- Spar of a drone's rear side arm, from hinge to motor; left and right alike; 1,000 a year.
- Datum: the hinge's face, x outward.
- Inner end: glued into a 40.2 mm socket from x 4 to 76. An M5 screw enters at x 22, 14° below level, from the front on either side of the aircraft.
- Outer end: held in a 40 mm clamp from x 570 to a shoulder at 633. A level 4 mm pin crosses at x 617 and sets the rotor upright.
- Inside run two 5 mm leads, a 3 mm and a 3.5 mm lead and an 8 mm hose, with a loose coil for folding.
- Rotor axis at x 705: 119 N of lift in hover, 210 N at peak.
- Cost matters more than the last 100 g.
- Spray and sun.

Socket and clamp fix the outside at 40 mm and the length at 629 mm. What remains is the wall and the metal.

Bending is worst where the tube leaves its socket: 210 N x 629 mm = 132 N m. With a 1.5 mm wall that makes 78 MPa, far under what 7075-T6 bears. In hover the rotor rises by about 4 mm. The tube weighs 0.32 kg. Carbon would be lighter, but it costs more, so drawn aluminium tube wins, sawn and anodised.

The 37 mm bore leaves room for the hose and the coiled leads.

All holes lie inside the socket or the clamp, away from the highest stress. Two 5.1 mm screw holes, one for each side of the aircraft, let one tube serve both. They are drilled in the same jig as the 4 mm pin hole, so the rotor's angle is never set by eye.

The model, in OpenSCAD:

```openscad
// Rear tube.

$fn = 96;

REACH = 705;  // hinge to rotor axis
PIN_LEAN = 14;  // front arms fold upward, rear arms downward, so that they pass each other
TUBE_D = 40;
TUBE_WALL = 1.5;
// a screw clocks the tube in its hinge, and a cross pin the motor mount on the tube
TUBE_SCREW_X = 22;
TUBE_PIN_X = -88;
TUBE_PIN_D = 4;
SOCKET_FLOOR = 4;
MOUNT_SOCKET = -72;

HINGE_ROLL = [180 + PIN_LEAN, -PIN_LEAN];
TUBE_SCREW_D = 5.1;
TUBE_SCREW_DEPTH = 4;
tube_length = REACH + MOUNT_SOCKET - SOCKET_FLOOR;
eps = 0.1;


// For the mount's cross pin, and the hinge's screw on either side of the aircraft.
module tube_holes() {
    translate([REACH + TUBE_PIN_X, 0, 0])
        rotate([90, 0, 0])
            cylinder(d = TUBE_PIN_D, h = TUBE_D + 2 * eps, center = true);

    for (roll = HINGE_ROLL)
        translate([TUBE_SCREW_X, 0, 0])
            rotate([roll - 90, 0, 0])
                translate([0, 0, TUBE_D / 2 - TUBE_SCREW_DEPTH])
                    cylinder(d = TUBE_SCREW_D, h = TUBE_SCREW_DEPTH + eps);
}


module tube() {
    difference() {
        translate([SOCKET_FLOOR, 0, 0])
            rotate([90, 0, 90])
                linear_extrude(tube_length)
                    difference() {
                        circle(d = TUBE_D);
                        circle(r = TUBE_D / 2 - TUBE_WALL);
                    }
        tube_holes();
    }
}


tube();
```
